Keeps two linear ball bushings apart in the end block of a moving bridge.

- Bore: 28 mm, straight through the block.
- Bushings: 28 mm outside, 37 mm long, one at each end. Circlips hold their outer ends 98.4 mm apart.
- A 16 mm shaft runs through both and must not be touched.
- Load: only the drag of a bushing and its seals, taken here as 20 N along the bore, in both directions.
- Indoors, lightly oiled; 600 a year.

Between the bushings remain 98.4 − 2 × 37 = 24.4 mm. I make the sleeve 24.3 long. The 0.1 of play lets both circlips snap home, yet hardly lets the bushings creep.

The outside is 27.8, so the sleeve slides in freely and stays centred. The bore of 22 clears the shaft by 3 mm all round and leaves a wall of 2.9, which gives the bushings' end faces a broad ring to lean on. At 20 N over 227 mm² the stress is negligible, so aluminium will do and adds little to the moving mass.

It is turned from tube and parted off, and the second end is faced in soft jaws, since length is the one size that matters. The outer edges have 0.5 chamfers to help it into the bore.

CAD program (OpenSCAD, mm):

```openscad
// Y bushing spacer.

$fn = 96;

BLOCK_L = 105;
LM16 = [16, 28, 37];
CLIP_T = 1.2;
CLIP_LAND = 2;
SEAT = CLIP_LAND + CLIP_T + 0.1;  // from a face to the bushing behind its circlip
Y_SPACER = [22, LM16[1] - 0.2, round((BLOCK_L - 2 * (SEAT + LM16[2]) - 0.1) * 10) / 10];  // bore, outside, length

module sleeve(bore, d, length) {
    rotate_extrude()
        polygon([
            [bore / 2, 0],
            [d / 2 - 0.5, 0],
            [d / 2, 0.5],
            [d / 2, length - 0.5],
            [d / 2 - 0.5, length],
            [bore / 2, length]
        ]);
}

sleeve(Y_SPACER[0], Y_SPACER[1], Y_SPACER[2]);
```
